This arm rides on a vertical rod and carries a rotating gripper in front. Datum: rod axis at the underside of the arm's tray; x right, y rear, z up, in mm.

1. Two rod bushes, 8 outside × 8 long. The slide has 84.5 of height, x −19.4 to 14.6, y up to 23; stroke at least 44.
2. Lift nut: 9.5 body at (1, 14), flange below, screws 7.7 either side.
3. Anti-turn shoe: 5.6 waist at (−15.4, 17.3), z 0 to 3. A 5 mm plunger presses its rod at z 7.2.
4. Gripper bearing: 21 × 4 at (−9, −99), from z 0.9. A 23 × 26 wave washer sits round it in the underside. A lug on the gripper's gear, 12.6 to 15.2 from the axis and down to z 2.1, needs a stop that leaves 330° of turn.
5. Gear pins, 2 mm: (−6.5, −78.9) and (−4.9, −65.7).
6. Motor deck at z 14.5, on 2.5 mm dowels at (−3.5, −117.5) and (7.4, −85.6).
7. Inside lies a 0.8 mm circuit board with downward sensors. Its flat cable comes in at the left, in front of the slide. A height sensor behind the slide looks from 1.2 away for a foil on its back, 4 high, at x 10 and z −26; above the foil it must see nothing nearer than 4.
8. A hand presses 60 N at the gripper axis.
9. Damp, 4 to 40 °C; 3,000 a year.

Gears, board and bearing want an open tray; the rod wants a tall slide. I join them in one moulding of glass-filled PBT, which keeps its size in damp air.

The slide is 39.5 mm high, which leaves 45 mm of stroke. With a bush at each end, the bushes' middles are 31.5 mm apart to resist tipping. The slide is cored from above and below, leaving a 4.5 mm floor for the nut.

Above the foil the slide's back is stepped in by 3 mm, which does not yet give the height sensor its 4 mm. The foil ends at z −24 and the step begins at z −21.7; the wall between them is 1.3 mm from the sensor, so the foil must be 2.3 mm longer, up to the step. Draft takes 0.6 mm at the step's foot, which leaves 3.7 mm to the sensor; the step must be 0.4 mm deeper.

The tray has a 1.8 mm floor and walls. Its neck is the weak place, since the walls are lower there; a rib stiffens it. The hand's 60 N at 89 mm is 5.3 N·m. Over a section modulus of about 98 mm³ that is 54 MPa, to be confirmed by test.

Moulded centres would not hold the gears in mesh. The bearing seat, the bush bore, the shoe's fork and the holes for pins and dowels are therefore cut in one set-up after moulding. Posts with pilot holes carry the deck.

The part in build123d (millimetres):

```python
"""Lift arm. Here the rod's axis is at (50, 17), and the tray's underside, the brief's z = 0, is at z = 105. Theta is the gripper's turn.
stock: what is left in the bore of the bushes, the key fork and the bearing seat for the mill; the moulding has no pin holes and no cross holes."""

import math
from build123d import *

CUT = Mode.SUBTRACT
DRAFT, SHUT_OFF, LEAD_IN = 0.6, 3.5, 0.3       # SHUT_OFF: the lean of edges along which the mould's halves shut on each other
PRESS = 0.04
LIGHT = 0.02
SMALL_PILOT = 1.75
SHEET = 1.0
BUSH_D = 8
Z_ROD = (50, 17)
KEY_ROD = (34.6, 34.3)
KEY_PLAY = 0.05
KEY_H = 3
SHOE_WAIST = 5.6
SHOE_FLOAT = 0.3
FORK_TIP = 1.6
PLUNGER_D = 5
PLUNGER_L = 5
PLUNGER_Z = 112.2
BELT_W = 3
BELT_AT = 5.2
MODULE = 0.5
PINION = 17
IDLER = 36
HUB_TEETH = 64
NUT_D = 9.5
NUT_EARS = 7.7
Z_SCREW = (51, 31)
HUB = (41, -82)
ARM_Z, ARM_FLOOR, ARM_WALL, ARM_TOP = 105, 1.8, 1.8, 124.5
SLIDER_X, SLIDER_Y, SLIDER_Z = (33, 64), (9.5, 39), (76.5, 116)
NUT_FLOOR, KEY_WALL = (81.5, 86), 38
ARM_FILLET, SEAT_FILLET = 0.9, 0.6                                  # the smaller round the floors on which board and nut lie
STEP_X, STEP_DEPTH = 57, 3                                          # of the slider's back wall above the Z home foil
CRADLE = [(21.3, -79, 10), (21.3, -84, 10), (26.5, -106, 6), (51.5, -106), (53.5, -104.3), (58.3, -104.3), (60.8, -84, 10),
          (68, -30, 10), (68, -18, 10), (SLIDER_X[1], 3), (SLIDER_X[1], SLIDER_Y[0] + ARM_WALL), (SLIDER_X[0], SLIDER_Y[0] + ARM_WALL), (SLIDER_X[0], 2), (28.3, -18, 10)]
SLIDER = [(SLIDER_X[0], SLIDER_Y[0]), (SLIDER_X[1], SLIDER_Y[0]), (SLIDER_X[1], SLIDER_Y[1]), (KEY_WALL, SLIDER_Y[1]), (KEY_WALL, 29.5), (SLIDER_X[0], 26)]
DECK_Z, DECK_T, DECK_END = 119.5, 1.8, 0.5
DECK_SCREWS, PLATE_SCREWS = [(30.3, -100.6), (30.8, -38.5)], [(61.2, -43.2), (38.2, -2.6)]
DOWELS = [(46.5, -100.5), (57.4, -68.6)]
DOWEL_D = 2.5
DOWEL_L = 6
DOWEL_OUT = 1.6
TRAIN_ANGLE = 83
PIN_Z = 106.3
PIN_HOLE = 1.984
BELT_POST, BELT_POST_D, BELT_PEG = (4.9, 48.3), 3.8, (3.9, 1.4)
LOWER_BEARING, LOWER_BEARING_Z = (15, 21, 4), 105.9
HUB_GEAR_Z = 108.6
IDLER_Z = 111.9
DRAG_WASHER, DRAG_GROOVE, SERVICE_D, SERVICE_Z = (23, 26), 0.6, 1.6, 107.8
STOP_RADII = (12.6, 15.2)
STOP_HALF = 7.5
PARKED = 84.7
ARM_SENSORS = [(0, 56), (8, 64)]
Z_FLEX_X = 24.2
Z_FLEX_Y = 1.7
Z_FLEX_W = 5.5


def polar(radius, angle, about=(0, 0)):
    return about[0] + radius * math.cos(math.radians(angle)), about[1] + radius * math.sin(math.radians(angle))


def moved(points, by):
    return [(p[0] + by[0], p[1] + by[1], *p[2:]) for p in points]


def both_sides(half):
    """Places on the right, and their mirror images in the reverse order."""
    return half + [(-p[0], *p[1:]) for p in half[::-1]]


def on_train(places):
    """Places on the lifting arm, given from the hub: to the right of the line of gears, and along it."""
    return [(*polar(p[0], TRAIN_ANGLE - 90, polar(p[1], TRAIN_ANGLE, HUB)), *p[2:]) for p in places]


KEY_ANGLE = math.degrees(math.atan2(KEY_ROD[1] - Z_ROD[1], KEY_ROD[0] - Z_ROD[0]))
Z_NUT_SCREWS = [(Z_SCREW[0] + side * NUT_EARS, Z_SCREW[1]) for side in (-1, 1)]
STEP_Z = NUT_FLOOR[0] + ARM_WALL
STEP = [(SLIDER_X[1], SLIDER_Y[1] - STEP_DEPTH), (STEP_X, SLIDER_Y[1] - STEP_DEPTH), (STEP_X - STEP_DEPTH, SLIDER_Y[1])]
IDLER_AT = polar(MODULE * (HUB_TEETH + PINION) / 2, TRAIN_ANGLE, HUB)
THETA_PULLEY_AT = polar(MODULE * (IDLER + PINION) / 2, TRAIN_ANGLE, IDLER_AT)
DECK_TOP = DECK_Z + DECK_T
THETA_FACE = DECK_TOP + SHEET
THETA_BELT_Z = THETA_FACE - BELT_AT
GEAR_PINS = [(IDLER_AT, HUB_GEAR_Z - 0.3), (THETA_PULLEY_AT, IDLER_Z - 0.4)]
DOWEL_Z = DECK_Z + DOWEL_OUT - DOWEL_L
DOWEL_FLOOR = DOWEL_Z - 0.5
THETA_RANGE = (-325, 5)


def plane(axis, at):
    """Sketch plane across an axis; its coordinates are the two other axes in the order x, y, z."""
    return {"x": Plane.YZ.offset(at), "y": Plane.XZ.offset(-at), "z": Plane.XY.offset(at)}[axis]


def outline(corners):
    """A face from corners (u, v) or (u, v, radius)."""
    spots, ends = [Vector(c[0], c[1]) for c in corners], []
    for k, corner in enumerate(corners):
        here = spots[k]
        if len(corner) == 2:
            ends.append((here, None, here))
            continue
        back, on = (spots[k - 1] - here).normalized(), (spots[(k + 1) % len(spots)] - here).normalized()
        half = math.acos(back.dot(on)) / 2
        run = corner[2] / math.tan(half)
        ends.append((here + back * run, here + (back + on).normalized() * corner[2] * (1 / math.sin(half) - 1), here + on * run))
    edges = []
    for (start, middle, end), (following, _, _) in zip(ends, ends[1:] + ends[:1]):
        if middle is not None:
            edges.append(Edge.make_three_point_arc(start, middle, end))
        if (following - end).length > 1e-6:
            edges.append(Edge.make_line(end, following))
    return Face(Wire(edges))


def rect(u0, u1, v0, v1, radius=0):
    return [(u, v, radius) if radius else (u, v) for u, v in ((u0, v0), (u1, v0), (u1, v1), (u0, v1))]


def about(centre, width, height, radius=0):
    return moved(rect(-width / 2, width / 2, -height / 2, height / 2, radius), centre)


def slot(centre, length, width, angle=0):
    """An oblong with round ends, its overall length along the angle."""
    return [(*polar(side * width / 2, angle + 90, polar(end * length / 2, angle, centre)), width / 2) for end, side in ((-1, -1), (1, -1), (1, 1), (-1, 1))]


def disc(centre, diameter):
    return Face(Wire.make_circle(diameter / 2, Plane((*centre, 0))))


def sector(inner, outer, start, end):
    arcs = [Edge.make_three_point_arc(*(polar(r, a) for a in (start, (start + end) / 2, end))) for r in (inner, outer)]
    return Face(Wire([*arcs, *(Edge.make_line(polar(inner, a), polar(outer, a)) for a in (start, end))]))


def inset(corners, by):
    """An anticlockwise outline, moved inward."""
    out = []
    for before, here, after in zip(corners[-1:] + corners[:-1], corners, corners[1:] + corners[:1]):
        a, b = (Vector(p[1] - q[1], q[0] - p[0]).normalized() for p, q in ((before, here), (here, after)))
        shift = (a + b) * (by / (1 + a.dot(b)))
        out.append((here[0] + shift.X, here[1] + shift.Y, *(r - by for r in here[2:])))
    return out


def prism(sketch, axis, start, end, draft=0):
    """A sketch drawn along an axis; with draft it narrows toward the end."""
    face = plane(axis, start) * (sketch if isinstance(sketch, Face) else outline(sketch))
    way = Vector(*(float(axis == a) for a in "xyz")) * (end - start)
    if not draft:
        return Solid.extrude(face, way)
    face = face if face.normal_at().dot(way) > 0 else Face(Wire([e.reversed() for e in face.outer_wire().order_edges()[::-1]]))
    return Solid.extrude_taper(face if face.normal_at().dot(way) > 0 else -face, way, draft)


def pad(sketch, axis, start, end, draft=0):
    add(prism(sketch, axis, start, end, draft))


def pocket(sketch, axis, start, end, draft=0):
    add(prism(sketch, axis, start, end, draft), mode=CUT)


def room(sketch, axis, start, end, radius, draft=DRAFT):
    """The hollow of a moulding: a drafted prism with all its edges rounded but those of its mouth."""
    hollow, mouth = prism(sketch, axis, start, end, draft), plane(axis, start)
    return hollow.fillet(radius, [edge for edge in hollow.edges() if not mouth.contains(edge.center(), 1e-4)])


def core_out(sketch, axis, start, end, radius, draft=DRAFT):
    add(room(sketch, axis, start, end, radius, draft), mode=CUT)


def barrel(centre, diameter, axis, start, end, draft=0):
    """A cylinder, or with draft a cone that narrows toward the end."""
    origin = plane(axis, start).from_local_coords(centre)
    base = Plane(origin, z_dir=[math.copysign(axis == a, end - start) for a in "xyz"])
    length = abs(end - start)
    if draft:
        return Solid.make_cone(diameter / 2, diameter / 2 - length * math.tan(math.radians(draft)), length, base)
    return Solid.make_cylinder(diameter / 2, length, base)


def bosses(places, diameter, axis, start, end, draft=0):
    add([barrel(p, diameter, axis, start, end, draft) for p in places])


def holes(places, diameter, axis, start, end, draft=0):
    add([barrel(p, diameter, axis, start, end, draft) for p in places], mode=CUT)


def pilots(places, diameter, axis, start, end):
    """Deep holes for thread-forming screws, drafted about their size."""
    holes(places, diameter + abs(end - start) * math.tan(math.radians(DRAFT)), axis, start, end, DRAFT)


def seat(centre, diameter, axis, start, end, lead=LEAD_IN):
    """A bore with a lead-in chamfer at its mouth."""
    holes([centre], diameter, axis, start, end)
    holes([centre], diameter + 2 * lead, axis, start, start + math.copysign(lead, end - start), 45)


def stop_angles():
    """The ends of the rib that the hub gear's lug meets; the lug stands over the gripper arm."""
    return PARKED + THETA_RANGE[1] + STOP_HALF, PARKED + THETA_RANGE[0] + 360 - STOP_HALF


def slider_step():
    """What is taken off the slider's rear corner above the foil, so that Z home sees black plastic only from 4 away.
    Its two edges lean, and with them the faces on which the core shuts in the cavity."""
    (right, y), knee, (x, rear) = STEP
    out = STEP_DEPTH + 2
    recess = [(x - out, rear + out), knee, (right + out, y), (right + out, rear + out)]
    heel = [(x, rear + STEP_DEPTH), (x, y - STEP_DEPTH), (right - STEP_DEPTH, y - STEP_DEPTH), (right + STEP_DEPTH, rear), (right + STEP_DEPTH, rear + STEP_DEPTH)]
    return prism(recess, "z", SLIDER_Z[1], STEP_Z, DRAFT) & prism(heel, "z", SLIDER_Z[1], STEP_Z, SHUT_OFF)


stock = 0

floor, (bottom, top) = ARM_Z + ARM_FLOOR, SLIDER_Z
_, outside, width = LOWER_BEARING
with BuildPart() as arm:
    pad(CRADLE, "z", ARM_Z, ARM_TOP, DRAFT)
    pocket([(DECK_END, ARM_TOP), (DECK_END + 4, top), (SLIDER_Y[1], top), (SLIDER_Y[1], ARM_TOP)], "x", 0, 80)
    pad(SLIDER, "z", ARM_Z, top, DRAFT)
    pad(SLIDER, "z", ARM_Z, bottom, DRAFT)
    # the cradle's floor runs into the slider's face with a radius
    face, r = SLIDER_Y[0] + 0.02, ARM_FILLET
    pad([(face - r, ARM_Z), (face, ARM_Z, r), (face, ARM_Z - r), (face + r, ARM_Z - r), (face + r, floor), (face - r, floor)], "x", SLIDER_X[0] + 0.3, SLIDER_X[1] - 0.3)
    pad(rect(41.3, 43.3, SLIDER_Y[0] - 1, SLIDER_Y[0] + 1), "z", ARM_Z, bottom, DRAFT)
    core_out(inset(CRADLE, ARM_WALL), "z", ARM_TOP, floor, SEAT_FILLET)
    # slider: cored from above and below, with a tube for the bushes and a floor for the nut
    add(slider_step(), mode=CUT)
    core_out(inset(SLIDER[:2] + STEP + SLIDER[3:], ARM_WALL), "z", top, NUT_FLOOR[1], ARM_FILLET)
    core_out(inset(SLIDER, ARM_WALL - 0.2), "z", bottom, NUT_FLOOR[0], SEAT_FILLET)
    bosses([Z_ROD], 12.6, "z", NUT_FLOOR[1], top, DRAFT)
    bosses([Z_ROD], 12.4, "z", NUT_FLOOR[0], bottom, DRAFT)
    for mouth, root in zip(SLIDER_Z, NUT_FLOOR):
        pad(rect(Z_ROD[0] - 4.6, Z_ROD[0] + 4.6, SLIDER_Y[0] + 0.6, Z_ROD[1] - 3), "z", root, mouth, DRAFT)
    for mouth in SLIDER_Z:
        holes([Z_ROD], BUSH_D - PRESS - stock / 2, "z", mouth, (bottom + top) / 2, DRAFT if stock else 0)
        holes([Z_ROD], BUSH_D + 0.6, "z", mouth, mouth + math.copysign(0.6, ARM_Z - mouth), 45)
    holes([Z_SCREW], NUT_D + 0.7, "z", *NUT_FLOOR, DRAFT)
    holes(Z_NUT_SCREWS, SMALL_PILOT, "z", *NUT_FLOOR)
    # fork for the key rod's shoe, and the wall for the plunger that keeps the shoe on its left flank
    fork = outline(moved(rect(-3.6, 4, -7, 3.6), KEY_ROD)) - outline(slot(polar(FORK_TIP + 3, KEY_ANGLE, KEY_ROD), 20, 6, KEY_ANGLE + 90))
    pad(fork, "z", ARM_Z, ARM_Z + KEY_H)
    gap = SHOE_WAIST + KEY_PLAY - stock
    pocket(slot(polar(3 - SHOE_FLOAT, KEY_ANGLE, KEY_ROD), gap + 6, gap, KEY_ANGLE), "z", ARM_Z, ARM_Z + KEY_H)
    pad(rect(KEY_WALL + 1, KEY_WALL + 3.4, KEY_ROD[1] - 4.2, SLIDER_Y[1] - 1), "z", NUT_FLOOR[1], top, DRAFT)
    # rib across the neck, and the tab that the Z flex is stuck to
    pad([(-6, floor), (SLIDER_Y[0] + 1, floor), (SLIDER_Y[0] + 1, top - 0.5), (0, top - 0.5)], "x", 54.6, 56.2)
    pad(rect(Z_FLEX_X - Z_FLEX_W / 2, SLIDER_X[0] + 1, Z_FLEX_Y + 0.2, Z_FLEX_Y + 2), "z", ARM_Z, floor + 3, DRAFT)
    # theta bearing, groove of the drag washer, stop rib, bosses of the gear pins, deck posts
    bosses([HUB], outside + 3.4, "z", floor, LOWER_BEARING_Z + width)
    add(prism(sector(outside / 2 + 1, STOP_RADII[1] + 0.2, *stop_angles()), "z", floor, HUB_GEAR_Z - 0.3).moved(Pos(*HUB)))
    seat(HUB, outside - PRESS - stock, "z", LOWER_BEARING_Z + width, LOWER_BEARING_Z, 0.3 + stock / 2)
    holes([HUB], outside - 1.8, "z", ARM_Z, floor)
    pocket(disc(HUB, DRAG_WASHER[1] + 0.4) - disc(HUB, DRAG_WASHER[0] - 0.4), "z", ARM_Z, ARM_Z + DRAG_GROOVE)
    for (place, height), d in zip(GEAR_PINS, (5.4, 4.6)):
        bosses([place], d, "z", floor, height, DRAFT)
    bosses(DECK_SCREWS + PLATE_SCREWS, 4.9, "z", floor, DECK_Z, DRAFT)
    for post, toward in zip(DECK_SCREWS + PLATE_SCREWS, (225, 180, 0)):
        add(prism(slot(polar(4, toward, post), 12.8, 4.8, toward), "z", floor, DECK_Z, DRAFT) & prism(inset(CRADLE, ARM_WALL / 2), "z", floor, DECK_Z))
    # the deck's two dowels stand before and behind the hub
    for post, toward in zip(DOWELS, (270, TRAIN_ANGLE - 90)):
        add(prism(slot(polar(3, toward, post), 10.7, 4.7, toward), "z", floor, DECK_Z, DRAFT) & prism(inset(CRADLE, ARM_WALL / 2), "z", floor, DECK_Z))
    pilots(DECK_SCREWS + PLATE_SCREWS, SMALL_PILOT, "z", DECK_Z, floor + 3)
    # two posts locate the board and hold the theta belt's loop level and open for the motor's pulley
    bosses(on_train(both_sides([BELT_POST])), BELT_POST_D, "z", floor, THETA_BELT_Z - BELT_W / 2 - 0.2, DRAFT)
    bosses(on_train(both_sides([(BELT_PEG[0], BELT_POST[1])])), BELT_PEG[1], "z", THETA_BELT_Z - BELT_W / 2 - 0.2, THETA_BELT_Z + 1)
    # sensor windows and the flex cable's notch
    for place in ARM_SENSORS:
        pocket(on_train(about(place, 6, 6, 1)), "z", ARM_Z, floor)
    pocket(rect(SLIDER_X[0] - 3, SLIDER_X[0] + 4, DECK_END + 0.5, DECK_END + 6.5), "z", ARM_TOP, floor + 3, DRAFT)
    if not stock:
        for place, height in GEAR_PINS:
            seat(place, PIN_HOLE, "z", height, PIN_Z, 0.2)
        for place in DOWELS:
            seat(place, DOWEL_D - LIGHT, "z", DECK_Z, DOWEL_FLOOR, 0.2)
        holes([(KEY_ROD[1], PLUNGER_Z)], PLUNGER_D - PRESS, "x", KEY_WALL - 1, KEY_WALL + PLUNGER_L)
        # a pin put in here stands in the stop lug's way, and holds the hub while the gripper arm is changed
        holes([(HUB[1], SERVICE_Z)], SERVICE_D, "x", CRADLE[0][0] - 1, CRADLE[0][0] + ARM_WALL + 1)

result = arm.part
```
